Each end of a swinging work table is carried by two parallel arms, 800 arms a year in all. Measure from the centre frame's outer face, y = 0, where the arm is welded to a 50 mm square tube.

At the far end, y = 875, a 50 mm square cross tube meets it at a right angle to make a closed corner. A second cross tube butts against its inner side at y = 580. A sheet pan hangs on the outer side, on two M5 screws at y = 615 and 815, at mid-height. A 10 mm cable enters through the root and must leave on the inner side at y = 630.

A pair carries 20 kg centred at y = 715. A hit on the end stop adds 1.3 kN sideways there. The pieces are welded and painted, and used in a spray booth.

A square tube carries load both ways and hides the cable. I match the neighbours with 50 x 50 x 3 mm S235, which has a section modulus of about 7,800 mm³.

The stop is the worst case. Half of 1,300 N at 715 mm gives 465 N m, or about 60 MPa, even if the cross tubes gave no help. The weight adds only 9 MPa.

The tube is sawn square at the root and at 45 degrees at the far end, 875 mm long outside and 825 inside, so the corner closes without a cap.

Two 7 mm holes in the outer wall take M5 rivet nuts, because a 3 mm wall holds few threads and nobody can reach a nut inside. A 16 mm hole in the inner wall takes the cable with a grommet. In an arm without a cable the same hole vents the tube during welding, so all arms stay alike.

CAD program (CadQuery, mm):

```python
"""Ladder arm."""

import cadquery as cq

BAR = 50
BAR_WALL = 3
FRAME_L = 570
LADDER_END = 1160
STATION_L = 320
STATION_Y = LADDER_END - STATION_L / 2
PAN_SCREWS = 200
LEAD_HOLE = 16
LEAD_Y = 915

LADDER_L = LADDER_END - FRAME_L / 2
RIVET_NUT_D = 7


def box_tube(w, h, wall, length):
    r = 2 * wall
    outer = cq.Workplane("XZ").rect(w, h).extrude(-length).edges("|Y").fillet(r)
    inner = cq.Workplane("XZ").rect(w - 2 * wall, h - 2 * wall).extrude(-length).edges("|Y").fillet(r - wall)
    return outer.cut(inner)


def make_ladder_arm():
    """Along y from the centre frame, with its outer face at +x."""
    mitre = (
        cq.Workplane("XY")
        .polyline([(BAR / 2 + 5, LADDER_L + 5), (-BAR / 2 - 5, LADDER_L + 5), (-BAR / 2 - 5, LADDER_L - BAR - 5)])
        .close()
        .extrude(BAR, both=True)
    )
    nut_holes = (
        cq.Workplane("YZ", origin=(BAR / 2, STATION_Y - FRAME_L / 2, 0))
        .pushPoints([(-PAN_SCREWS / 2, 0), (PAN_SCREWS / 2, 0)])
        .circle(RIVET_NUT_D / 2)
        .extrude(-BAR_WALL)
    )
    # in the arms without a cable it is the vent for welding
    ladder_outlet = (
        cq.Workplane("YZ", origin=(-BAR / 2, LEAD_Y - FRAME_L / 2, 0))
        .circle(LEAD_HOLE / 2)
        .extrude(BAR_WALL)
    )
    return box_tube(BAR, BAR, BAR_WALL, LADDER_L).cut(mitre).cut(nut_holes).cut(ladder_outlet)


result = make_ladder_arm()
```
